This lid closes a transfer switch's gearbox and backs its padlock bolt. Places (right, up) are from the output axis, heights from the case rim, in mm.

- Case: M4 threads at (-35.2, ±23.8), (77.4, 35.7), (106.8, -18.4); 4 mm dowels at (-42.5, 0), (114.4, 24.8); 4 mm axles at (43.28, 7.63), (70.60, -12.27). Its opening joins circles of 74.8 mm at (0, 0), 60.4 and 48 mm at these axles in turn, and 52 mm at the motor's axis, (89, 7); the wall round it is 2.6 mm.
- M4 fixing screws pass at (30.5, ±41.5), each in a 6 mm spacer tube that stands on the lid, 6 up.
- A 25.9 mm hub turns at (0, 0), a 9.7 mm crank at (72, 0); its 4 mm detent ball sits 10 out, at 45° and 135°.
- A fork, 2.5 thick, slides 26 sideways, 3.1 up, by 5.3 mm slots from (22, 20.5) and (55, 20.5), where M3 screws with washers keep it on.
- Board: underside 17.4 up, M3 at (-20, ±27), (37, 32), (104, -2).
- Lock rod: 8 mm, radius 60, -40°. Its 4 mm blade sweeps 22 to 40 up, locks a disc of radius 36, and takes 15 N m / 32.5 mm = 460 N sideways.
- 12,000 yearly.

So many things stand on this lid at different heights that a die casting in A380 is the simplest way to make them one piece. The plate is 3 mm thick. Its underside is faced and every precise hole is cut from that side in one set-up, so hub, axles and dowels agree with the case.

- The axle holes are 4.03 mm, so the lid slips over axles fixed in the case.
- Four posts carry the board, and two 5 mm studs guide the fork. Two 2.5 mm holes catch the detent ball.
- An apron reaches beyond the gears to the lock rod and the lower fixing screw.
- A tower stands between disc and rod, from radius 36.5 to 50, with a slot in its top for the blade, 4.4 mm wide at the bottom. It is widest next to the disc, where the blade bears. A 3 mm pad and 1.5 mm fillets spread its load. I estimate 122 MPa at 15 N m against 160 yield; the padlock test must confirm it.

CAD program (CadQuery, mm):

```python
"""Gear lid."""

from math import acos, atan2, cos, degrees, dist, radians, sin, tan

import cadquery as cq

SIDES = (1, -1)


def polar(radius, angle, about=(0, 0)):
    return about[0] + radius * cos(radians(angle)), about[1] + radius * sin(radians(angle))


def heading(start, end):
    return degrees(atan2(end[1] - start[1], end[0] - start[0]))


CAST_DRAFT, CORE_DRAFT, SHALLOW_DRAFT = 1.5, 2.5, 5.5  # die castings: outside, inside, and through a wall
ROOT = 1
CLEAR = {2.2: 2.6, 2.9: 3.3, 3: 3.4, 3.5: 4, 4: 4.5, 4.2: 4.6, 6: 6.6}
FIXINGS = [(30.5, s * 41.5) for s in SIDES]
KNOB = (72, 0)
KNOB_TURN = 90
MOTOR = (89, 7)
STAGES = ((0.8, 12, 54), (1, 12, 55), (1.5, 12, 46))  # module, pinion, wheel
SHIFT = 0.3
CENTRES = [m * ((a + b) / 2 + SHIFT) for m, a, b in STAGES]
SECOND = polar(CENTRES[2], 10)
GEAR_SPAN = dist(SECOND, MOTOR)
FIRST = polar(CENTRES[1], heading(SECOND, MOTOR)
              - degrees(acos((CENTRES[1] ** 2 + GEAR_SPAN ** 2 - CENTRES[0] ** 2) / (2 * CENTRES[1] * GEAR_SPAN))), SECOND)
AXLE_D = 4
SLIP = 0.03
GEAR_RIM = 193
LID_FACE = 196
GEAR_ROOMS = [((0, 0), 74.8), (SECOND, 60.4), (FIRST, 48), (MOTOR, 52)]
GEAR_WALL = 2.6
LID_SCREWS = [polar(42.5, 146), polar(42.5, 214), polar(31, 112, MOTOR), polar(31, -55, MOTOR)]
GEAR_LUG = 8.5
FIXING_LUG = 12
LID_PAD = 3
LID_ROOT = 1.5
LID_APRON = (14, 61)
LID_DOWELS = [polar(42.5, 180), polar(31, 35, MOTOR)]
HUB_D = 26
DISC_D = 72
MODE_HUB = 10
DETENT_R = 10
DETENT_ANGLE = 135
DETENT_HOLE = 2.5
FORK_STUDS = [(22, 20.5), (55, 20.5)]
STUD_D = 5
STUD_H = 2.8
LOCK_ANGLE = -40
LOCK_R = 60
LOCK_TRAVEL = 10
ROD_D = 8
ROD = polar(LOCK_R, LOCK_ANGLE)
BOLT_BACK = 215
BOLT_H = 8
BOLT_T = 4
BOLT_NOSE = 29
TOWER, TOWER_W, TOWER_WALL, TOWER_CORE = (DISC_D / 2 + 0.5, 50), (23, 15), 3, 14
BOARD_BACK = 210.4
LID_POSTS = [(-20, -27), (-20, 27), (37, 32), (104, -2)]
POST_CORE = 9
UP = cq.Vector(0, 0, 1)


def outline(z, corners, r, inset=0):
    """A counterclockwise polygon with rounded corners, whose sides are then all moved in by the inset."""
    points = [cq.Vector(x, y, z) for x, y in corners]
    arcs = []
    for before, point, after in zip(points[-1:] + points[:-1], points, points[1:] + points[:1]):
        n0 = (point - before).normalized().cross(UP)
        n1 = (after - point).normalized().cross(UP)
        side = 1 if n0.cross(n1).z > 0 else -1
        centre = point - (n0 + n1) * (side * r / (1 + n0.dot(n1)))
        reach = side * r - inset
        arcs.append(cq.Edge.makeThreePointArc(centre + n0 * reach, centre + (n0 + n1).normalized() * reach, centre + n1 * reach))
    lines = [cq.Edge.makeLine(a.endPoint(), b.startPoint()) for a, b in zip(arcs, arcs[1:] + arcs[:1])]
    return cq.Wire.assembleEdges([edge for pair in zip(arcs, lines) for edge in pair])


def eased(face, r):
    """A level face with its sharp corners rounded."""
    edges = face.Edges()

    def sharp(vertex):
        ways = [edge.tangentAt(end) for edge in edges for end in (0, 1)
                if (edge.positionAt(end) - vertex.Center()).Length < 0.001]
        return ways[0].cross(ways[1]).Length > 0.05

    return face.fillet2D(r, [vertex for vertex in face.Vertices() if sharp(vertex)])


def drafted(plan, z, height, angle):
    """Raises a plan, with walls that lean in by the draft angle."""
    wires = [plan(z, 0), plan(z + height, height * tan(radians(angle)))]
    return cq.Workplane(obj=cq.Solid.makeLoft(wires, True))


def pegs(z, diameter, height, angle, centres):
    """Round pegs, up or down from z, that narrow by the draft angle."""
    r, length = diameter / 2, abs(height)
    peg = cq.Solid.makeCone(r, r - length * tan(radians(angle)), length, cq.Vector(0, 0, z), cq.Vector(0, 0, height / length))
    return cq.Workplane("XY").pushPoints(centres).eachpoint(lambda loc: peg.moved(loc))


def blended(pieces, r):
    """Joins the pieces and fillets the inside corners at which they meet."""
    own_edges = cq.Compound.makeCompound([edge for piece in pieces for edge in piece.edges().vals()])

    def joint(edge):
        return own_edges.distance(cq.Vertex.makeVertex(*edge.positionAt(0.5).toTuple())) > 0.01

    body = pieces[0]
    for piece in pieces[1:]:
        body = body.union(piece)
    return body.edges().filter(joint).fillet(r)


def lid_plan(z, inset):
    """The gear rooms with their walls, the lugs and an apron."""
    (x0, x1), y0 = LID_APRON, FIXINGS[1][1] - FIXING_LUG / 2
    apron = cq.Face.makeFromWires(outline(z, [(x0, y0), (x1, y0), (x1, 0), (x0, 0)], 4, inset))
    rounds = [(centre, room + 2 * GEAR_WALL) for centre, room in GEAR_ROOMS]
    rounds += [(centre, GEAR_LUG) for centre in LID_SCREWS + LID_DOWELS] + [(FIXINGS[0], FIXING_LUG)]
    discs = [cq.Face.makeFromWires(cq.Wire.makeCircle(d / 2 - inset, cq.Vector(x, y, z), UP)) for (x, y), d in rounds]
    plan = apron.fuse(*discs).clean().Faces()[0]
    return eased(plan, 2.5 + inset).outerWire()


def pad_plan(z, inset):
    return outline(z, [(-12, -20), (-12, -35), (12, -35), (22, -45.5), (34.5, -45.5), (36, -38), (49, -29), (49, -19.5), (46, -16.5),
                       (42, -16.5), (39, -20)], 2, inset)


def tower_plan(z, inset, grow=0):
    """Widest toward the lock disc, where the bolt bears."""
    side = [(r + s * grow, width / 2 + grow) for r, width, s in zip(TOWER, TOWER_W, (-1, 1))]
    return outline(z, [(r, -y) for r, y in side] + side[::-1], TOWER_WALL + grow / 3, inset)


def along_lock(piece):
    """Turns a piece from the x axis to the lock bolt's radius."""
    return piece.rotate((0, 0, 0), (0, 0, 1), LOCK_ANGLE)


def gear_lid_casting():
    """Carries the fork's studs, the board's posts and the slotted tower that backs the lock bolt."""
    face, post, tower = (d - GEAR_RIM for d in (LID_FACE, BOARD_BACK, BOLT_BACK + BOLT_H + LOCK_TRAVEL - 2))
    casting = blended([
        drafted(lid_plan, 0, face, 2 * CAST_DRAFT),
        pegs(1, 8, post - 1, CAST_DRAFT, LID_POSTS),
        along_lock(drafted(tower_plan, 1, tower - 1, 1)),
        # a pad spreads the tower's load, and with a boss carries the spacer tubes
        drafted(pad_plan, 1, face + LID_PAD - 1, 2 * CAST_DRAFT),
        pegs(1, GEAR_LUG, face + LID_PAD - 1, 2 * CAST_DRAFT, FIXINGS[:1]),
    ], LID_ROOT)
    casting = casting.union(pegs(face, STUD_D, STUD_H, 2 * CAST_DRAFT, FORK_STUDS))

    floor, half = BOLT_BACK - 1.5 - GEAR_RIM, (BOLT_T + 0.4) / 2
    wide = half + tower * tan(radians(CORE_DRAFT))
    slot = (
        cq.Workplane("YZ", origin=(BOLT_NOSE, 0, 0))
        .polyline([(-half, floor), (half, floor), (wide, floor + tower), (-wide, floor + tower)])
        .close()
        .extrude(LOCK_R - BOLT_NOSE)
        .edges("<Z and |X")
        .fillet(2 * ROOT)
    )
    core = drafted(lambda z, inset: tower_plan(z, inset, -TOWER_WALL), 0, TOWER_CORE, 3).edges(">Z").fillet(ROOT)
    return (
        casting.cut(along_lock(slot))
        .cut(along_lock(core))
        .cut(pegs(0, 4.5, POST_CORE, 3.5, LID_POSTS))
        .cut(pegs(face, CLEAR[4] + 0.6, -face, SHALLOW_DRAFT, LID_SCREWS))
    )


def detent_holes():
    return [polar(DETENT_R, DETENT_ANGLE - turn, KNOB) for turn in (0, KNOB_TURN)]


lid = gear_lid_casting()
for diameter, centres in ((HUB_D, [(0, 0)]), (MODE_HUB, [KNOB]), (DETENT_HOLE, detent_holes()), (ROD_D + 0.2, [ROD]),
                          (AXLE_D + SLIP, [FIRST, SECOND, *LID_DOWELS]), (CLEAR[4], FIXINGS), (3, FORK_STUDS + LID_POSTS)):
    lid = lid.cut(cq.Workplane("XY").pushPoints(centres).circle(diameter / 2).extrude(BOARD_BACK - GEAR_RIM))

result = lid
```
